Guide a wire rope round a half turn on a pallet robot's sliding bar.

- Rope: 2 mm, 7x19 strand, pulled with up to 500 N. Its fixed run lies 22 mm below the axle; the other returns about as far above.
- Bearing: one 608 (8 x 22 x 7 mm). Its near face stands 3.5 mm off the bar, and a clip holds its inner ring on the far side.
- Rope plane: 6.5 mm from the bar.
- Rope keepers: fixed pins, their inner sides 24 mm from the axle's centre.
- Motion: about one turn a second, back and forth, for a few turns per pallet.
- Dry, indoors, some dust. The rope should outlast several years of shifts.
- 800 a year.

Rope life depends on the bend and on the groove's fit. The rope's 22 mm offset gives a 44 mm bending diameter, 22 times the rope's own, which is gentle for fine 7x19 strand.

The groove is round and 2.2 mm wide, a tenth more than the rope, so it supports the strands without pinching them. It is 2.5 mm deep in a 47 mm rim. The rim runs 0.5 mm inside the keeper pins, a gap that a 2 mm rope can't enter.

I turn it from C45, which resists wear by the wire better than aluminium or plastic. The 8 mm width holds the 7 mm bearing and a 1 mm lip on the bar's side. The bearing presses in against that lip, and the sheave then runs 2.5 mm off the bar. Groove and bearing seat are cut in one chucking, so the rope runs true.

CAD program (CadQuery, mm):

```python
"""Sheave. Its axle lies along z; z = 0 is its face on the bar's side, 2.5 mm off the bar."""

import cadquery as cq

SHEAVE_D = 44
SHEAVE_RIM = 47
SHEAVE_W = 8
ROPE_D = 2
ROPE_GROOVE = 2.2

edge = 0.3  # lead-in chamfers
rim = SHEAVE_RIM / 2
bore = 19 / 2
seat = (22 - 0.01) / 2  # seat of a 608

sheave = (
    cq.Workplane("XZ")
    .polyline([
        (bore + edge, 0),
        (rim - edge, 0),
        (rim, edge),
        (rim, SHEAVE_W - edge),
        (rim - edge, SHEAVE_W),
        (seat + edge, SHEAVE_W),
        (seat, SHEAVE_W - edge),
        (seat, 1),
        (bore, 1),
        (bore, edge),
    ])
    .close()
    .revolve(360, (0, 0), (0, 1))
)

# a round groove, a tenth wider than the rope
groove_x = (SHEAVE_D - ROPE_D + ROPE_GROOVE) / 2
groove = (
    cq.Workplane("XZ")
    .moveTo((groove_x + SHEAVE_RIM) / 2, SHEAVE_W / 2)
    .slot2D(SHEAVE_RIM - groove_x + ROPE_GROOVE, ROPE_GROOVE)
    .revolve(360, (0, 0), (0, 1))
)

result = sheave.cut(groove)
```
